When a sampler's needle goes down, a foot lands first on the vial's cap and stays there while the needle sinks on. The part described here carries that foot and slides up and down behind the needle's sled. Datum: the sled plate's back face (x = 0, forward positive), the needle's plane (y = 0), the guide's lower end (z = 0), in mm.

- Guide: a channel behind the plate, 13.2 wide and 6.2 deep, from z 0 to 64; its side walls reach out to y ±13. Travel 48 upward, with the lower stop on the guide's top.
- Foot: screwed on from below with one M3, its upper face at z −50. It is loaded at x 17, by a vial's cap or by the hot septum nut, 22 across, of an injector that runs at 250 °C.
- Return spring: pulls down with 3 to 7 N on an M3 post at y −3, z 98. Its line of pull is at x −15.
- Optical switch: a slot at y −22, z 60, which must be blocked at rest and open once the foot lifts.
- It must run dry and not stick.
- Yearly quantity: 600. Solvents present.

Sticking is the danger, since load and spring pull 32 mm apart. At 7 N that tilts the bar with 7 × 32 = 224 N mm, or 3.5 N at each end of the 64 mm guide. With friction at 0.2 this costs 1.4 N of the spring's 7, so the bar still returns. Acetal runs dry on metal and stands solvents, so it is milled from black acetal plate in two set-ups. The hot nut touches only the foot, which is of PPS, and ends 6 mm in front of the bar. Heat takes about 6² / (4 × 0.25) = 36 s to cross that much PPS, so an injection of a few seconds leaves the acetal cool; the foot must not be parked on a hot nut.

The bar is 13 × 6 mm, with 0.2 mm of play in the channel, and 152 mm long. It fills the whole guide at both ends of its travel.

A head juts out to the left above the guide and lands on its top edge as the lower stop. A small relief in the inner corner keeps the cutter's radius off the guide. From the head a finger 3 mm wide hangs down to z = 56 in the switch's slot, so the same piece is the vane. In natural white acetal it could fail at that, since 3 mm of it lets some of the switch's infrared through. So the black plate is ordered as coloured with carbon black, which absorbs infrared; some black dyes let it pass.

The lower end is tapped M3, 8 mm deep, for the foot; a cross hole near the top takes the spring's post.

The model, in OpenSCAD:

```openscad
// Foot bar. Slides in the guide; its head is the lower stop, its finger the vane of the vial switch, and its tail takes the spring.

$fn = 96;
eps = 0.01;

PITCH = 0.5;  // ISO metric coarse, M3
FOOT_W = 13;
FOOT_T = 6;
FOOT_LOW = -53;
TOE_T = 3;
GUIDE_Z = [0, 64];
FOOT_ANCHORS = [4, 98];
FOOT_SPRING_Y = -3;
PLUNGER_Y = -22;
FOOT_SWITCH_Z = 60;

half = FOOT_W / 2;
low = FOOT_LOW + TOE_T;
head = GUIDE_Z[1];
tail = FOOT_ANCHORS[1] + 4;

function xy(c) = [c[0], c[1]];
function unit(v) = v / norm(v);

// Arc of radius r in the square corner p, between the directions u and v of its sides.
function arc(p, u, v, r, steps = $fn / 4) =
    [for (i = [0:steps]) let (t = 90 * i / steps) p + r * (u + v - v * cos(t) - u * sin(t))];

// A face through square corners [x, y] or [x, y, radius].
module outline(corners) {
    n = len(corners);
    polygon([
        for (i = [0:n - 1])
            let (
                c = corners[i],
                p = xy(c),
                u = unit(xy(corners[(i + n - 1) % n]) - p),
                v = unit(xy(corners[(i + 1) % n]) - p)
            )
            each len(c) > 2 ? arc(p, u, v, c[2]) : [p]
    ]);
}

// Blind thread going up, with the tap drill going three pitches deeper.
module tapped(size, depth) {
    translate([0, 0, -eps]) {
        cylinder(d = size, h = depth + eps);
        cylinder(d = size - PITCH, h = depth + 3 * PITCH + eps);
    }
}

// acetal coloured with carbon black, so that the finger stops the switch's infrared
difference() {
    translate([-FOOT_T - 0.1, 0, 0])
        rotate([90, 0, 90])
            linear_extrude(FOOT_T)
                outline([
                    [-half, low],
                    [half, low],
                    [half, tail, 2],
                    [-half, tail, 2],
                    [-half, head + 9, 4.2],
                    [PLUNGER_Y - 1.5, head + 9, 2],
                    [PLUNGER_Y - 1.5, FOOT_SWITCH_Z - 4],
                    [PLUNGER_Y + 1.5, FOOT_SWITCH_Z - 4],
                    [PLUNGER_Y + 1.5, head, 2.2],
                    [-half - 3.5, head],
                    [-half - 3.5, head + 3.2, 1.55],
                    [-half, head + 3.2, 1.55]
                ]);

    translate([0, FOOT_SPRING_Y, FOOT_ANCHORS[1]])
        rotate([0, -90, 0])
            cylinder(d = 3, h = FOOT_T + 1);

    translate([-FOOT_T / 2 - 0.1, 0, low])
        tapped(3, 8);
}
```
